Air drives this piston outward to push the tail of a gripper's finger. Distances run from its air side.

- Bore: 12 H8 in anodised aluminium, greased once for life. Vented, the piston rests on a web with a 9 mm hole.
- Finger: a crowned aluminium nose, 8 mm radius and about 7.2 mm wide in contact, touches the outer face up to 2 mm off its axis. At rest the nose is 8 mm from the web.
- Stroke: 4.5 mm. The bore is full size for 10.8 mm from the web, and the seal must stay inside it.
- Seal: bought lip seal, 9 x 12 x 2.1, lips toward the air.
- Magnet: a 6 x 3 mm disc, near the air side, for a switch outside the bore.
- Load: 85 N at 8 bar, 2 million cycles.

We need 1,200 a year, with no new mould.

Acetal slides well on anodised aluminium, does not disturb the magnet's field, and can be staked with heat. With no mould allowed, it is turned from rod.

The nose sets the length at 8 mm and makes a line contact. At 85 N the peak pressure is √(85 × 3,190 / (π × 8 × 7.2)) = 39 MPa, which acetal bears. The outer 3.9 mm is solid to back it up.

The diameter is 11.9 mm, for 0.1 mm of play. The seal's groove is 9 mm across and 2.5 mm wide, and starts 1.6 mm from the air side. At full stroke its outer wall is 4.5 + 4.1 = 8.6 mm from the web, so the seal stays 2.2 mm inside the bore.

The magnet drops into a 6.15 mm seat from the air side. A turned rim is then staked into a lip 0.6 mm thick with a 5 mm opening, which traps it. Both ends have 0.4 mm chamfers.

CAD program (CadQuery, mm):

```python
"""Piston. Along Z from its air side to the face that pushes the tail. Before staking, a rim stands round the magnet's seat."""

import cadquery as cq

EDGE = 0.3  # edge break
BORE_D = 12  # H8, Ra 0.4
WEB_T = 4
PIVOT_Y = 10
NOSE_R = 8
NOSE_Y = 8
PISTON_D = BORE_D - 0.1
PISTON_L = PIVOT_Y + NOSE_Y - NOSE_R - WEB_T / 2
PISTON_CHAMFER = 0.4
SEAL_GROOVE_D, SEAL_GROOVE_W, SEAL_LAND = 9, 2.5, 1.6  # groove for a 9 x 12 mini Y lip seal
MAGNET_L = 3
MAGNET_SEAT_D = 6.15  # slip fit
LIP_D, LIP_T = 5, 0.6  # hot-staked over the magnet
RIM_W, RIM_H = 0.6, 0.55  # the turned rim that becomes the lip
staked = True

r, c, groove, seat = PISTON_D / 2, PISTON_CHAMFER, SEAL_GROOVE_D / 2, MAGNET_SEAT_D / 2
lip = [(seat, LIP_T), (LIP_D / 2, LIP_T), (LIP_D / 2, 0)]
rim = [(seat, EDGE - RIM_H), (seat + EDGE, -RIM_H), (seat + RIM_W, -RIM_H), (seat + RIM_W, 0)]
piston = (
    cq.Workplane("XZ")
    .polyline([
        (0, LIP_T + MAGNET_L), (seat, LIP_T + MAGNET_L), *(lip if staked else rim),
        (r - c, 0), (r, c), (r, SEAL_LAND), (groove, SEAL_LAND), (groove, SEAL_LAND + SEAL_GROOVE_W),
        (r, SEAL_LAND + SEAL_GROOVE_W), (r, PISTON_L - c), (r - c, PISTON_L), (0, PISTON_L),
    ])
    .close()
    .revolve(360, (0, 0, 0), (0, 1, 0))
)

result = piston
```
